Pivot for the latch of a server slide.

- Fixed in the web of a steel rail, 1.2 mm thick, with a 4.1 mm hole. Datum: the web's outer face.
- The web's other face lies flat on the server's wall, so nothing may stand out there. The hole can be countersunk from that side.
- A plastic lever and a steel pawl turn on it, both with 6 mm holes. Together they fill the height from 0.1 to 3.1 mm; the pawl is the top 1.2 mm.
- They must turn freely after assembly, and not lift off.
- The pawl pushes sideways with 250 N, 2.5 mm above the datum.
- A fixed rail passes over it, 4.8 mm above the datum.
- 200,000 a year.

If a plain rivet were set tight, it would clamp the lever. A shoulder avoids that: 5.8 mm in diameter and 3.3 mm tall, it seats on the web and leaves 0.2 mm between the pawl and the head, however hard the rivet is set.

The head is 10 mm across and holds down the pawl, which keeps the lever under it. It is only 0.8 mm thick. Its top stands 4.1 mm above the web, 0.7 mm under the passing rail.

Below the shoulder a 4 mm shank goes through the web and is set flush into a 90 degree countersink, 5.7 mm across. This is the weakest section: 250 N at 2.5 mm is 625 N mm, and 625 / 6.28 = 99 MPa, which soft C10C bears.

The blank is cold headed and zinc plated, then set with the latch in place.

The model, in OpenSCAD:

```openscad
// Pivot rivet, as set. z = 0 is the web's face on the server's wall, 1.2 mm below the datum.

$fn = 96;

T = 1.2;
RIVET_D = 4;
RIVET_SINK = 5.7; // lets the set end lie flush on the side of the server's wall
SINK_H = (RIVET_SINK - RIVET_D) / 2;
FLUSH_TAIL = [[RIVET_D / 2, SINK_H], [RIVET_SINK / 2, 0], [0, 0]];
HEAD_D = 10;
HEAD_FILLET = 0.4;
PIVOT_D = 6;
PIVOT_PLAY = 0.2;
PIVOT_HEAD_H = 0.8;
LEVER_Z = 1.3;
LEVER_H = 3;
PIVOT_TOP = LEVER_Z + LEVER_H + PIVOT_PLAY;
PIVOT_R = (PIVOT_D - PIVOT_PLAY) / 2;
PIVOT_HEAD = [
    [0, PIVOT_TOP + PIVOT_HEAD_H],
    for (a = [90 : -360 / $fn : 0])
        [
            HEAD_D / 2 - HEAD_FILLET + HEAD_FILLET * cos(a),
            PIVOT_TOP + PIVOT_HEAD_H - HEAD_FILLET + HEAD_FILLET * sin(a)
        ],
    [HEAD_D / 2, PIVOT_TOP],
    [PIVOT_R, PIVOT_TOP],
    [PIVOT_R, T],
    [RIVET_D / 2, T]
];

profile = concat(PIVOT_HEAD, FLUSH_TAIL);

rotate_extrude()
    polygon(profile);
```
